Four small wheels carry a sliding carriage inside a vacuum valve, and each needs something to turn on, which makes 2,400 a year. Measured outward from the carriage's edge, the rail's lips end at 2 and 4 mm and its web stands at 10 mm; the wheel is a bare ball bearing of 5 mm bore, 13 mm outside and 4 mm width, with an inner ring of 7.6 mm outside diameter, and must run wholly between the lips. Measured inward, the carriage offers a 5 mm blind hole, 11 mm deep, with a 2 mm vent crossing it at 10 mm. A wheel bears up to about 60 N (two wheels share 59% of 122 N of pressure and 70 N of weight), the space is baked at 150 °C, and a wheel must not come off in service.

A stepped pin does all of this without a clip or screw, and turning makes it in one piece from 304, which suits vacuum and baking.

- **Peg:** 8 mm long and 5.03 mm thick, so it is pressed into the 5 mm hole. It ends 1 mm short of the vent, which therefore stays open to the space behind it. A tapered tip starts it straight.
- **Collar:** 4 mm long, which sets the wheel wholly between the lips. At 7 mm across it touches only the 7.6 mm inner ring, and the outer ring turns freely.
- **Journal:** 5.006 mm, a light push fit for the bearing, and 5 mm long.

The rail keeps the wheel on. Between wheel and web there are only 2 mm, and the wheel would have to move 5 mm to leave the journal.

The load is small. At the carriage's edge, 60 N on a 6 mm arm give 360/12.5 = 29 MPa of bending.

The model, in CadQuery:

```python
"""Axle. It ends so near the rail that its wheel can't come off."""

import cadquery as cq

AXLE_COLLAR = 4
PEG_L = 8

top = AXLE_COLLAR + 5

# A profile of (radius, z), revolved about z.
result = (
    cq.Workplane("XZ")
    .polyline([
        (0, -PEG_L),
        (2.2, -PEG_L),
        (2.515, 0.8 - PEG_L),
        (2.515, 0),
        (3.5, 0),
        (3.5, AXLE_COLLAR),
        (2.503, AXLE_COLLAR),
        (2.503, top - 0.5),
        (2.2, top),
        (0, top),
    ])
    .close()
    .revolve(360, (0, 0, 0), (0, 1, 0))
)
```
